On a model beam engine, a level bar runs out from each side of the column's head. It holds a small bracket that shows pupils where old engines anchored a linkage. Nothing moves on it.

Requirements, measured along the bar from the column's axis:

- The column's head offers a flat vertical side, 50 mm long and 10 mm high, with two M3 threads at ±20 mm, 4 mm below its top edge.
- The bracket has a flat sole 39 mm long and 5 mm wide, centred at 87.5 mm. It hangs under the bar on two M2.5 screws, 16.5 mm either side of that centre, which reach 6 mm above the sole's top.
- The load is the bracket's weight, about 15 g.
- Indoors, painted to match the engine.
- 200 a year, two per engine.

With only 15 g to carry, the screws set the section. I use mild steel flat, 10 × 5 mm, sawn to 132 mm and drilled and tapped in a jig, so there is no profile to machine.

The bar starts flush with the far end of the column's head, at -25 mm, and ends flush with the bracket's sole at 107 mm. Two 3.4 mm holes at ±20 mm take the M3 screws.

The bracket's threads enter the lower edge at 71 and 104 mm. They are 7 mm deep, so the screws do not bottom, and the drill goes 0.9 mm further, which leaves 2.1 mm of the 10 mm height unbroken. The 5 mm thickness matches the sole and leaves 1.25 mm of steel on each side of an M2.5 thread.

CAD program (CadQuery, mm):

```python
"""Entablature bar. X runs along it from the column's axis, and Y is up."""

import cadquery as cq

PITCH = {2: 0.4, 2.5: 0.45, 3: 0.5, 4: 0.7, 5: 0.8, 6: 0.75}  # coarse threads, but M6 is fine
CLEAR = {2: 2.4, 2.5: 2.9, 3: 3.4, 4: 4.5, 5: 5.5}
SMALL_TAP = 7
HEAD_L = 50
BAR_L = 132
BAR_H = 10
BAR_T = 5
BAR_BOLT = 20
BRACKET_X = 87.5
BRACKET_BOLT = 16.5


def pair(span, y=0):
    return [(-span, y), (span, y)]


def tapped(body, plane, points, d, depth):
    """A blind thread, drilled two pitches deeper."""
    return (
        body.copyWorkplane(plane)
        .pushPoints(points)
        .hole(d, depth)
        .copyWorkplane(plane)
        .pushPoints(points)
        .hole(d - PITCH[d], depth + 2 * PITCH[d])
    )


bar = (
    cq.Workplane("XY", origin=(-HEAD_L / 2, 0, 0))
    .box(BAR_L, BAR_H, BAR_T, centered=(False, True, True))
    .faces(">Z")
    .workplane(origin=(0, 0, 0))
    .pushPoints(pair(BAR_BOLT))
    .hole(CLEAR[3])
)
bracket = cq.Workplane("XZ", origin=(BRACKET_X, -BAR_H / 2, 0))
bar = tapped(bar, bracket, pair(BRACKET_BOLT), 2.5, SMALL_TAP)

result = bar
```
